An equipment box of about 40 kg stands on a rover's flat deck. Two of these parts lie between them, one under each side, and keep the box's floor off the deck.

Datum: midway between the two studs that pass through one part.

- Studs: M6, at ±130 mm lengthwise. Each hangs 18 mm below the box floor's upper face and passes that floor (3 mm), this part and the deck (3 mm) into a locknut 7 mm high.
- Under the box floor are screw heads 2.75 mm high and a 1.5 mm strap. They must not touch the deck. The nearest head lies 45 mm to the side of the stud line.
- Load: the box with threefold shocks, 1,200 N shared by two parts.
- Outdoors, with dust and some water.
- Needed: two a year.

The thickness is settled from both sides. It must exceed the 2.75 mm screw heads, and the studs leave 18 − 3 − 3 − 7 = 5 mm. I use 3 mm sheet, a stock gauge that clears the heads by 0.25 mm and leaves the nuts 2 mm of spare thread.

Two washers at each side would give the same gap, but would put the load on four spots of a thin deck. A strip 300 mm long and 40 wide spreads it: 600 N over 12,000 mm² is 0.05 MPa. It runs 20 mm past each stud, and its edge stays well clear of the nearest screw head.

Aluminium 5052, laser-cut and deburred, is left bare. Two 6.6 mm holes take the studs, and the corners are rounded to 6 mm so that they do not scratch the deck's paint.

The part in OpenSCAD (millimetres):

```openscad
// Box runner.

$fn = 96;

M6_CLEAR = 6.6;
RUNNER_T = 3;
BOX_MOUNTS = [for (x = [-385, -125], y = [130, -130]) [x, y]];
RUNNER_L = 300;
RUNNER_W = 40;
RUNNER_X = -255;
RUNNER_R = 6;

// A rectangular blank with its holes: [diameter, spots].
module plate(length, width, radius = 0, drilled = []) {
    difference() {
        offset(r = radius)
            square([length - 2 * radius, width - 2 * radius], center = true);
        pierce(drilled);
    }
}

module pierce(drilled) {
    for (hole = drilled, spot = hole[1])
        translate(spot)
            circle(d = hole[0]);
}

linear_extrude(RUNNER_T)
    plate(RUNNER_L, RUNNER_W, RUNNER_R,
          [[M6_CLEAR, [for (m = BOX_MOUNTS) if (m[1] > 0) [m[0] - RUNNER_X, 0]]]]);
```
